A network camera has to stand above a crossbar at the top of a robot's turret and look forward. The camera weighs 95 g, and its back is 58 wide and 50 high. It has M4 threads at ±20 from its middle, on its centre line, with two plugs midway between them, one on that line and one 12 below it, that need to stay reachable from behind.

The crossbar is a flat strip 19 high and 3 thick, with M3 threads at ±37.5 on its own centre line. The camera's centre line is 59.5 above that of the crossbar. The camera's back and the crossbar's rear face lie in one plane.

Bumps reach about 5 g. We build one of these robots a year, for indoor use.

With the camera's back and the crossbar's rear face in one plane, a flat plate behind both is all it takes. It is cut by laser from 3 mm acetal.

The load is tiny. 95 g at 5 g is 4.7 N, which at 59.5 above the crossbar screws bends the two legs with 0.28 N m. Each leg is 29 wide, so the stress is about 3 MPa, and plastic is stiff and strong enough.

The upper part is 104 wide and backs all but the top 5 mm of the camera. A window 24 × 26 between the camera screws leaves its plugs free, with 5.75 of plate between window and hole. Below, the plate splits into the two legs, 46 apart, which end within the crossbar's height. Holes are 4.5 for the camera's M4 screws and 3.4 for the M3 screws below.

The part in OpenSCAD (millimetres):

```openscad
// Camera mount, seen from the front: y is the height above the floor, with the
// crossbar's centre line at 1035.5, and the face at z = 3 lies on camera and crossbar.

$fn = 96;

SHEET = 3;
STRIP = 19;  // height of the crossbar
CLEAR_3 = 3.4;  // clearance holes
CLEAR_4 = 4.5;
POST_TOP = 1045;
CROSSBAR_Z = POST_TOP - STRIP / 2;
CAMERA_LEGS = [23, 52];
CAMERA_Z = 1095;
CAMERA_BOLTS = 40;

CAMERA_LEG_X = (CAMERA_LEGS[0] + CAMERA_LEGS[1]) / 2;

inner = CAMERA_LEGS[0];
outer = CAMERA_LEGS[1];
half = [
    [inner, CAMERA_Z - 28, 3],
    [inner, CROSSBAR_Z - 9, 2],
    [outer, CROSSBAR_Z - 9, 2],
    [outer, CAMERA_Z + 20, 6]
];

function xy(corner) = [corner.x, corner.y];
function towards(from, to) = (xy(to) - xy(from)) / norm(xy(to) - xy(from));

// Arc in a right-angled corner [x, y, radius].
function rounded(before, corner, after) =
    let (
        back = towards(corner, before),
        on = towards(corner, after),
        radius = corner.z,
        centre = xy(corner) + radius * (back + on),
        steps = $fn / 4
    )
    [for (i = [0 : steps])
        let (a = 90 * i / steps)
        centre - radius * (on * cos(a) + back * sin(a))];

// A polygon with right-angled corners [x, y, radius].
module outline(corners) {
    n = len(corners);
    polygon([
        for (k = [0 : n - 1])
            each rounded(corners[(k + n - 1) % n], corners[k], corners[(k + 1) % n])
    ]);
}

// A rounded rectangle between two corners.
module panel(low, high, radius) {
    outline([
        [low.x, low.y, radius],
        [high.x, low.y, radius],
        [high.x, high.y, radius],
        [low.x, high.y, radius]
    ]);
}

// Round holes.
module holes(diameter, centres) {
    for (centre = centres)
        translate(centre) circle(d = diameter);
}

module mount() {
    linear_extrude(height = SHEET)
        difference() {
            outline(concat(
                half,
                [for (k = [len(half) - 1 : -1 : 0]) [-half[k].x, half[k].y, half[k].z]]
            ));
            holes(CLEAR_3, [for (side = [-1, 1]) [side * CAMERA_LEG_X, CROSSBAR_Z]]);
            holes(CLEAR_4, [for (side = [-1, 1]) [side * CAMERA_BOLTS / 2, CAMERA_Z]]);
            panel([-12, CAMERA_Z - 18], [12, CAMERA_Z + 8], 2);  // for the camera's plugs
        }
}

mount();
```
